Inside a robot's first link, a belt runs round this wheel and makes the next link turn back at twice the angle. The belt is a 10 mm AT3, its other wheel has 50 teeth and stands 87 mm away, and up to 12 N m passes. Heights are from the upper face of a bearing whose inner ring, 35 mm in bore and 38.8 across, the wheel must press on. The link's floor turns round the wheel in a 44 mm hole and reaches up to 4 mm. The 35 mm sleeve carries a 4 × 10 key centred at 8.5 mm and ends at 26.5 with a thread for a 50 × 8 mm locknut. The belt's middle is at 21 mm; another pulley begins at 30. Two steel pins go with the wheel: a 6 × 18 stop pin at 40.5 mm radius and at the key's angle, reaching down to 6.5 mm, takes about 370 N from lugs in the link, and opposite it a 4 × 10 switch flag at 39 mm radius reaches down to 15. 150 a year are needed.

Twice 50 teeth makes 100, or 95.1 mm over the tips. Turned from 6061-T6 and hobbed, the wheel has an 11 mm face for the 10 mm belt.

The other pulley starts only 3.5 mm above the sleeve's end, so the locknut can't stand on top. It's sunk in a recess 68 mm wide and 8 deep. That leaves a 3 mm web between hub and rim, which is enough: 12,000 / (2π × 21² × 3) = 1.4 MPa of shear at the hub.

The rim stays about 12 mm thick under the teeth and holds both pins. Their holes, 5.98 and 3.98 mm, go right through, so each pin can be pressed to its own depth.

A 42 mm hub reaches down to the bearing and ends in a 38 mm land that touches only the inner ring. The keyway is broached through the 35 mm bore.

The model, in CadQuery:

```python
"""Shoulder wheel, drawn upside down: z = 0 is its upper face, 26.5 mm above the bearing, and z points down to the bearing."""

import math
import cadquery as cq

SLEEVE_Z1 = 499
WHEEL_W = 11
WHEEL_HUB_D = 42
PITCH = 3
TOOTH_H = 1.1
TOOTH_TIP = 1.5
FLANK = 25
CORD = 0.205
SHOULDER_TEETH = 100
HOB_MODULE, HOB_ANGLE = 0.9, 14.5  # this hob's base pitch is within 1% of that of the belt's 25 degree rack, so it cuts the belt's flank
PILOT = 1
L1_Z0 = 471.5
REACH_MARK_R = 39
REACH_STOP_R = 40.5
SPINDLE_Z1 = L1_Z0 + PILOT
KEY_DEPTH = {2: (1.2, 1), 3: (1.8, 1.4), 4: (2.5, 1.8)}  # in the shaft, in the hub
PIN_SEAT = 3.98
STOP_SEAT = 5.98


def polar(r, angle):
    return r * math.cos(math.radians(angle)), r * math.sin(math.radians(angle))


def tip_d(teeth):
    return teeth * PITCH / math.pi - 2 * CORD


def half_gap(r, module, teeth, shift, play, flank):
    """Half the angle of a hobbed gap at a radius, in radians."""
    angle, involute = math.radians(flank), lambda a: math.tan(a) - a
    base = module * teeth / 2 * math.cos(angle)
    return (math.pi / 2 - 2 * shift * math.tan(angle) + play / module) / teeth - involute(angle) + involute(math.acos(min(base / r, 1)))


def hob_setting(teeth):
    """Shift and side cut for a groove as deep as the belt's tooth and, at half height, as wide: it has no play."""
    middle, width = (tip_d(teeth) - TOOTH_H) / 2, TOOTH_TIP + TOOTH_H * math.tan(math.radians(FLANK))
    shift = (tip_d(teeth) / 2 - TOOTH_H) / HOB_MODULE - teeth / 2 + 1.25
    return shift, HOB_MODULE * teeth * (width / 2 / middle - half_gap(middle, HOB_MODULE, teeth, shift, 0, HOB_ANGLE))


def tooth_gaps(teeth, width):
    """The gaps that a hob leaves in a blank of diameter tip_d(teeth)."""
    tip = tip_d(teeth)
    shift, play = hob_setting(teeth)
    radii = [tip / 2 - TOOTH_H, tip / 2 + 0.05]
    side = [polar(r, math.degrees(half_gap(r, HOB_MODULE, teeth, shift, play, HOB_ANGLE))) for r in radii]
    outline = [*((x, -y) for x, y in side), (tip / 2 + 0.5, 0), *reversed(side)]
    gap = cq.Workplane("XY").polyline(outline).close().extrude(width).val()
    return cq.Workplane("XY").polarArray(0, 0, 360, teeth).eachpoint(lambda loc: gap.moved(loc))


teeth = SHOULDER_TEETH
width = WHEEL_W
bore = 35
height = SLEEVE_Z1 - SPINDLE_Z1
hub = WHEEL_HUB_D
land = 38
key = 4
recess = (68, 8)
chamfer = 0.3
pins = [(-REACH_MARK_R, PIN_SEAT), (REACH_STOP_R, STOP_SEAT)]

wheel = (
    cq.Workplane("XZ")
    .polyline([
        (bore / 2, recess[1]),
        (recess[0] / 2, recess[1]),
        (recess[0] / 2, 0),
        (tip_d(teeth) / 2, 0),
        (tip_d(teeth) / 2, width),
        (hub / 2, width),
        (hub / 2, height - 0.5 - chamfer),
        (hub / 2 - chamfer, height - 0.5),
        (land / 2, height - 0.5),
        (land / 2, height),
        (bore / 2 + chamfer, height),
        (bore / 2, height - chamfer),
    ])
    .close()
    .revolve(360, (0, 0, 0), (0, 1, 0))
)
wheel = wheel.cut(tooth_gaps(teeth, width))

# hub keyway
wheel = wheel.cut(cq.Workplane("XY").box(bore / 2 + KEY_DEPTH[key][1], key, 200, centered=(False, True, True)))

for x, seat in pins:
    wheel = wheel.cut(cq.Workplane("XY").center(x, 0).circle(seat / 2).extrude(width))

result = wheel
```
